An outdoor car charger's front cover comes off for service and must keep rain out whenever it goes back on. A seal is needed between cover and case.

- Groove in the cover: 4 mm wide, flat floor. With the screws home, hard stops hold the case's 3 mm rim 2.25 mm above the floor.
- Centre line of the groove, within 0.1 mm, from a datum in the case (x across, y up): arc from (-66, 158) over (0, 160) to (66, 158); line to (99, 141); arc through (100.5, 40) to (89.5, -176); line to (54, -200); then across and back up as a mirror image. Corner radii in that order: 50, 8, 22 and 25 mm.
- Twenty pairs of pips in the groove, 2.7 mm apart, shall keep the seal in place while the cover is turned over.
- Eleven screws close the cover, up to 99 mm apart.
- IP54, -30 to 50 °C.
- 20,000 a year.

Silicone is chosen because it stays elastic at -30 °C. The seal is pressed in a shut mould as an endless cord, already in the groove's outline, so there is no joint to leak and no straight cord to force round an 8 mm corner.

The section is round, 3 mm across. In the 2.25 mm gap it is squeezed by 0.75 / 3 = 25%. A round cord first touches along a line, so it needs little force to start closing, which suits screws set far apart.

Rubber changes shape but hardly volume, so the groove needs spare room. The cord's section is 7.1 mm² and the closed groove's is 4 x 2.25 = 9 mm², or 79% full. A 3.5 mm cord would have 9.6 mm², more than the closed groove holds. A 2.5 mm cord would be squeezed only 10%, and would fall out between the pips. The 3 mm cord is pinched there by 0.3 mm.

CAD program (build123d, mm):

```python
"""Cover gasket."""

from math import radians, tan
from build123d import *

DEPTH = 60
WALL = 3
DRAFT = 1.5
FLARE = DEPTH * tan(radians(DRAFT))
CROWN, SHOULDER, CORNER, WAIST, HIP, FOOT = (0, 160), (66, 158), (99, 141), (100.5, 40), (89.5, -176), (54, -200)
PLAN_RADII = {SHOULDER: 50, CORNER: 8, HIP: 22, FOOT: 25}
CORD = 3


def plan(grow=0.0):
    """The housing's outline at its back."""
    left = lambda p: (-p[0], p[1])
    with BuildSketch() as sketch:
        with BuildLine():
            Polyline(left(HIP), left(FOOT), FOOT, HIP)
            ThreePointArc(HIP, WAIST, CORNER)
            Line(CORNER, SHOULDER)
            ThreePointArc(SHOULDER, CROWN, left(SHOULDER))
            Line(left(SHOULDER), left(CORNER))
            ThreePointArc(left(CORNER), left(WAIST), left(HIP))
        make_face()
        for (x, y), radius in PLAN_RADII.items():
            fillet([v for v in sketch.vertices() if abs(abs(v.X) - x) + abs(v.Y - y) < 0.01], radius)
        if grow:
            offset(amount=grow)
    return sketch.sketch


path = plan(FLARE - WALL / 2).wire()

with BuildPart() as ring:
    with BuildSketch(Plane(path @ 0, z_dir=path % 0)):
        Circle(CORD / 2)
    sweep(path=path)

result = ring.part
```
